Each motor leaves the works with a notice for the fitter tied to its flange, to be read once and thrown away. It needs 70 x 35 mm clear for print and one hole for a tie of 0.5 mm soft steel wire. A reinforcing ring, 5 in the bore and 14 outside, is glued round that hole. The notice must survive handling in a dry carton and a light tug on the wire. We ship 20,000 motors a year.

This is printed, read once and discarded, so card 0.3 thick is enough, cut on a steel-rule die.

The tag is 96 x 40. The hole is 5, to match the ring, and lies 9 from the head end. That leaves 6.5 of card ahead of it for the wire to pull on, and the whole 14 ring fits with 2 to spare. Behind the ring, 80 x 40 stays clear for print, more than the text needs.

The two corners at the head are clipped by 9. That end is pulled about by the wire, and square corners there would catch and fold. The other end stays square, which keeps the print area whole.

The model, in FreeCAD:

```python
"""Tag."""

import FreeCAD as App
import Part
from FreeCAD import Vector

TAG_L = 96
TAG_W = 40
TAG_T = 0.3
TAG_HEAD = 9
TAG_CLIP = 9
EYE_D = 5


def tag_outline():
    y, tail = TAG_W / 2, TAG_HEAD - TAG_L
    return [(TAG_HEAD, TAG_CLIP - y), (TAG_HEAD, y - TAG_CLIP), (TAG_HEAD - TAG_CLIP, y), (tail, y), (tail, -y), (TAG_HEAD - TAG_CLIP, -y)]


points = [Vector(x, y, 0) for x, y in tag_outline()]
outline = Part.makePolygon(points + points[:1])
tag = Part.Face(outline).extrude(Vector(0, 0, TAG_T))
eye = Part.makeCylinder(EYE_D / 2, TAG_T + 2, Vector(0, 0, -1))
tag = tag.cut(eye)

result = tag
Part.show(result)
```
